The uprights of a delivery robot have wire openings for optional tray sensors. Robots without sensors need them closed, neatly on the face that guests see, yet so that a technician can open them later. Each opening is an oval through a 3.5 mm aluminium wall: 26.6 × 8.6 mm at the visible face, narrowing to 26 × 8 mm at the hidden one. The hidden side is an open channel, reachable before the covers go on. Nothing loads the closure except wiping and cleaning water. Ten to a robot make 20,000 a year.

A soft plug holds by its own squeeze, so it needs no clip or glue and can be pushed out again. At 20,000 a year it is moulded in TPE, through a gate in the lip, where the mark is hidden.

The body is 0.4 mm larger than the opening in both directions, at both faces, and follows its taper. It is pressed in from the channel until it ends flush with the visible face.

A 1 mm thick lip, 28 × 10 mm, stops it against the hidden side of the wall. The lip overlaps the opening by 1 mm all round, so wiping cannot draw the plug out at the front. The wider end beyond the narrow throat keeps it from falling back into the channel.

The part in build123d (millimetres):

```python
"""Oval plug."""

import math
from build123d import *

UP_WEB = 3.5
OVAL = (26, 8)


def turn(before, corner, after):
    """The start, middle and end of the arc that rounds a corner (x, y, radius)."""
    p, radius = Vector(corner[:2]), corner[2] if len(corner) > 2 else 0
    if not radius:
        return [p]
    a, b = (Vector(before[:2]) - p).normalized(), (Vector(after[:2]) - p).normalized()
    half = math.acos(a.dot(b)) / 2
    return [p + a * (radius / math.tan(half)), p + (a + b).normalized() * (radius / math.sin(half) - radius), p + b * (radius / math.tan(half))]


def outline(corners, plane=Plane.XY):
    """A sketch through corners (x, y) or (x, y, radius), which faces along the plane's normal."""
    turns = [turn(corners[k - 1], p, corners[(k + 1) % len(corners)]) for k, p in enumerate(corners)]
    edges = []
    for here, following in zip(turns, turns[1:] + turns[:1]):
        if len(here) == 3:
            edges.append(Edge.make_three_point_arc(*here))
        if (following[0] - here[-1]).length > 1e-6:
            edges.append(Edge.make_line(here[-1], following[0]))
    face = Face(Wire(edges))
    return plane.location * (face if face.normal_at().Z > 0 else -face)


def oblong(width, height, radius, plane=Plane.XY, at=(0, 0)):
    x, y = at
    return outline([(x + i * width / 2, y + j * height / 2, radius) for i, j in ((1, -1), (1, 1), (-1, 1), (-1, -1))], plane)


def level(z):
    return Plane.XY.offset(z)


with BuildPart() as plug:
    loft([oblong(OVAL[0] + more, OVAL[1] + more, (OVAL[1] + more) / 2 - 0.1, level(z)) for z, more in ((0, 1), (-UP_WEB, 0.4))])
    extrude(oblong(OVAL[0] + 2, OVAL[1] + 2, OVAL[1] / 2 + 0.9, level(-UP_WEB)), -1)  # lip behind the web

result = plug.part
```
